Where a robot's large joint turns, a narrow gap runs round the arm between a fixed skirt and the moving housing. This part bridges the gap and keeps out dust and splashes. Positions in mm along the axis, from the skirt's shoulder:
- Skirt: Ø87 from 0 to 7.7, with a row of sunk screw heads at 3.3.
- Housing: starts at 8.0 with a Ø87 land, and steps up to Ø90 at 10.0. It turns at up to 180°/s.
- A stretched rubber band lies on top and presses the part down. The band's seat must be Ø88.
- The part goes on last, with links on both sides, so it can't be slipped over an end. It must come off again to reach the screws.
- Dry, 0 to 50 °C; 6,000 a year.

It rubs dry under a rubber band, and it has to open to go on. A strip of PTFE does both. It is cut from 0.5 mm sheet and curled to Ø87, which gives the band its Ø88 seat.

At 9.7 mm wide it covers the skirt and the gap and overlaps the moving land by 1.7 mm, with 0.3 mm left before the step.

PTFE grows a lot with heat, and most of all near 20 °C, where its crystals change form: by about 0.4% from 20 to 25 °C, and by another 0.3% up to 50 °C. Over that whole range the ring's 275 mm lengthen by about 1.9 mm, and the aluminium under them by only 0.2 mm. The ends are 1.4 mm apart, so a strip cut to length at 20 °C would be 0.3 mm too long at 50 °C, and would lift off its seat. The strip must therefore be cut to length at 25 °C. From there it grows by 0.85 mm, and about 0.7 mm of the gap is left at 50 °C. A straight cut would leave a slot open to the gap, so one end is a 3.5 mm tongue that slides between two prongs on the other and overlaps them by 2.1 mm, or by about 0.9 mm when the ring has shrunk at 0 °C. The tongue has 0.03 mm of play on each side.

The part in CadQuery (millimetres):

```python
"""Large slide ring. A PTFE strip, laid round a turning seam over its screws; it seals on the housing's land."""

import cadquery as cq

BAND_WALL, SLIDE_WALL = 1, 0.5
LAND = 1
RING_LAND = 2
SEAM_GAP = 0.3
RING_END_GAP, TONGUE, TONGUE_PLAY, FORK_PRONGS = 1.4, 3.5, 0.03, (2.5, 1)

dia = 90
band = 9

r = dia / 2
skirt = band - LAND - SEAM_GAP
ring_width = skirt + RING_LAND
skirt_dia = dia - 2 * (BAND_WALL + SLIDE_WALL)


def ring_ends():
    """The forked and the tongued end of a slide ring, each from the lower edge up: along the ring, across it."""
    low, high = FORK_PRONGS[0], ring_width - FORK_PRONGS[1]
    end = lambda x, play: [(x, 0), (x, low + play), (x + TONGUE, low + play), (x + TONGUE, high - play), (x, high - play), (x, ring_width)]
    return end((RING_END_GAP - TONGUE) / 2, 0), end(-(RING_END_GAP + TONGUE) / 2, TONGUE_PLAY)


fork, tongue = ring_ends()
gap = cq.Workplane("YZ").polyline([*fork, *tongue[::-1]]).close().extrude(-r)

ring = (
    cq.Workplane("XY")
    .circle(skirt_dia / 2 + SLIDE_WALL)
    .circle(skirt_dia / 2)
    .extrude(ring_width)
    .cut(gap)
)

result = ring
```
